We need 1,500 a year of the piece that stops a swinging table and takes its drive. It turns with the table. Datum: swing axis and the rear face of the table bearings' inner ring (25 to 28.8 mm diameter), z = 0, positive away from the table. It must clamp that ring.

- Table hub: ends at z = −0.6, with an 8 mm bore 3 mm deep, M4 threads on a 16 mm circle at 45°, and 4 mm dowels at (0, 9) and (−9, 0) that reach z = 4.4.
- Housing: 34.5 mm bore to z = 7.5, then 46 mm.
- Bearing's outer ring: fixed, 29.3 to 37 mm diameter, rear face at z = 0.
- Stop screws: two M6 from the −y side, at x = ±19 and z = 15.5, tips at y = −4.5. The table swings 180° between them, and all places here hold with it at the +x one. Blow 1.8 kN.
- Driving block: 10.8 × 27 mm, centred at x = 2.8, z = 6.5 to 14; 3.8 N m. Its clamp bar and screw heads reach x = −12, within y = ±10.5.
- Fixed parts behind: 25 mm diameter from z = 14.5, 36 mm from z = 20.

One steel piece has to clamp the bearing, take the blow and pass the drive. I turn it from C45 bar, mill lug and slot, and induction harden those two, since they take the knocks and the sliding. Nickel keeps off rust.

A 28 mm shoulder presses on the inner ring only. The neck is 33 mm and the disc 44 mm, which leaves 0.75 and 1 mm to the housing. The lug is 9 mm wide and starts 14 mm from the axis, so it passes outside the fixed nose. The stop screw meets it at mid-height: 1,800 × 3.5 / (8 × 9² / 6) ≈ 58 MPa at its root.

The dowel holes are reamed to 4.01 mm, so the dowels take the blow with hardly any slip under the screws. The slot is 11 mm wide, giving the block 0.2 mm of play. Beside it a room 22 mm wide, cut to the same floor, clears the clamp bar. The M4 heads sink to the slot's floor at z = 6, under the block.

The part in CadQuery (millimetres):

```python
"""Stopper lever. Clamps the inner rings against the table. Its lug meets the stop screws, and its slot takes the driving block (GUIDE)."""

import math
import cadquery as cq

EDGE, LEAD_IN, COUNTERSINK = 0.3, 0.5, 0.2  # broken edges, the mouths of seats, the mouths of reamed holes
SLIP = 0.04
ROOT_R = 0.5
SCREW_M = 4
CLEAR = {2: 2.2, 3: 3.4, 4: 4.3}  # ISO 273 clearance holes
DOWEL_D = 4
SHOULDER_D = 28
PILOT_D, PILOT_L = 8, 3
TABLE_SCREW_PCD = 16
TABLE_DOWEL_PCD = 18
SHAFT_FLAT_X = -3
NECK_D, NECK_Z, DISC_D, DISC_Z, DISC_T = 33, 1, 44, 8, 4
NECK_ROOT_R = 1
LUG_W, LUG_X, LUG_H, LUG_ROOT_R = 9, 14, 7, 1
HEAD_ROOM_D, HEAD_ROOM_Z = 7.5, 2
LEVER_DOWEL_D = DOWEL_D + 0.01  # reamed 4 H7, so that the dowels pass the blow at the stops
SLOT_L, SLOT_Z, SLOT_CORNER, CLAMP_ROOM_X, CLAMP_ROOM_W = 35, 6, 3.5, -17.5, 22
GUIDE_T = 11
CLAMP_GAP = 0.3  # from the flat on the drive shaft to the slot's flank; lets the screws draw the clamp bar onto that flat
GUIDE_X = SHAFT_FLAT_X + CLAMP_GAP


def polar(diameter, angles):
    return [(diameter / 2 * math.cos(math.radians(a)), diameter / 2 * math.sin(math.radians(a))) for a in angles]


DIAGONALS = (45, 135, 225, 315)
TABLE_SCREWS = polar(TABLE_SCREW_PCD, DIAGONALS)
TABLE_DOWELS = polar(TABLE_DOWEL_PCD, (90, 180))  # a quarter turn apart, so that the lever fits one way only


def rounded_block(x_min, z, length, width, corner):
    """A tall block with rounded upright edges, centred on the x axis."""
    return (
        cq.Workplane("XY", origin=(x_min + length / 2, 0, z))
        .rect(length, width)
        .extrude(DISC_D)
        .edges("|Z")
        .fillet(corner)
    )


top = DISC_Z + DISC_T
lug_top = top + LUG_H
pilot_r, shoulder_r, neck_r, disc_r = (PILOT_D - SLIP) / 2, SHOULDER_D / 2, NECK_D / 2, DISC_D / 2

round_the_lug = (
    cq.Workplane("XY", origin=(0, 0, top))
    .circle(DISC_D)
    .extrude(DISC_D)
    .cut(rounded_block(LUG_X, top, LUG_X, LUG_W, LUG_ROOT_R))
    .faces("<Z")
    .edges()
    .fillet(LUG_ROOT_R)
)
for_the_guide = rounded_block(GUIDE_X, SLOT_Z, GUIDE_T, SLOT_L, SLOT_CORNER).faces("<Z").edges().fillet(ROOT_R)
for_the_clamp = (
    rounded_block(CLAMP_ROOM_X, SLOT_Z, SLOT_CORNER - CLAMP_ROOM_X, CLAMP_ROOM_W, SLOT_CORNER)
    .faces("<Z")
    .edges()
    .fillet(ROOT_R)
)

# pilot, shoulder, neck and disc, up to the top of the lug
lever = (
    cq.Workplane("XZ")
    .moveTo(0, -PILOT_L)
    .lineTo(pilot_r - LEAD_IN, -PILOT_L)
    .lineTo(pilot_r, -PILOT_L + LEAD_IN)
    .lineTo(pilot_r, -ROOT_R)
    .tangentArcPoint((ROOT_R, ROOT_R))
    .lineTo(shoulder_r, 0)
    .lineTo(shoulder_r, NECK_Z - ROOT_R)
    .tangentArcPoint((ROOT_R, ROOT_R))
    .lineTo(neck_r - LEAD_IN, NECK_Z)
    .lineTo(neck_r, NECK_Z + LEAD_IN)
    .lineTo(neck_r, DISC_Z - NECK_ROOT_R)
    .tangentArcPoint((NECK_ROOT_R, NECK_ROOT_R))
    .lineTo(disc_r - LEAD_IN, DISC_Z)
    .lineTo(disc_r, DISC_Z + LEAD_IN)
    .lineTo(disc_r, lug_top - EDGE)
    .lineTo(disc_r - EDGE, lug_top)
    .lineTo(0, lug_top)
    .close()
    .revolve(360, (0, 0, 0), (0, 1, 0))
)

# the slot's mouth is chamfered before the clamp's room cuts into it
slot_mouth = cq.selectors.BoxSelector(
    (GUIDE_X - 0.1, -SLOT_L / 2 - 0.1, top - 0.1),
    (GUIDE_X + GUIDE_T + 0.1, SLOT_L / 2 + 0.1, top + 0.1),
    boundingbox=True,
)
lever = lever.cut(round_the_lug).cut(for_the_guide).edges(slot_mouth).chamfer(LEAD_IN).cut(for_the_clamp)

# table screws, from the disc's top
lever = (
    lever.copyWorkplane(cq.Workplane("XY", origin=(0, 0, top)))
    .pushPoints(TABLE_SCREWS)
    .cboreHole(CLEAR[SCREW_M], HEAD_ROOM_D, top - HEAD_ROOM_Z)
)

# table dowels, from the face that looks toward the table; y is reversed there
front = cq.Plane(origin=(0, 0, 0), xDir=(1, 0, 0), normal=(0, 0, -1))
lever = (
    lever.copyWorkplane(cq.Workplane(front))
    .pushPoints([(x, -y) for x, y in TABLE_DOWELS])
    .cskHole(LEVER_DOWEL_D, LEVER_DOWEL_D + 2 * COUNTERSINK, 90)
)

result = lever
```
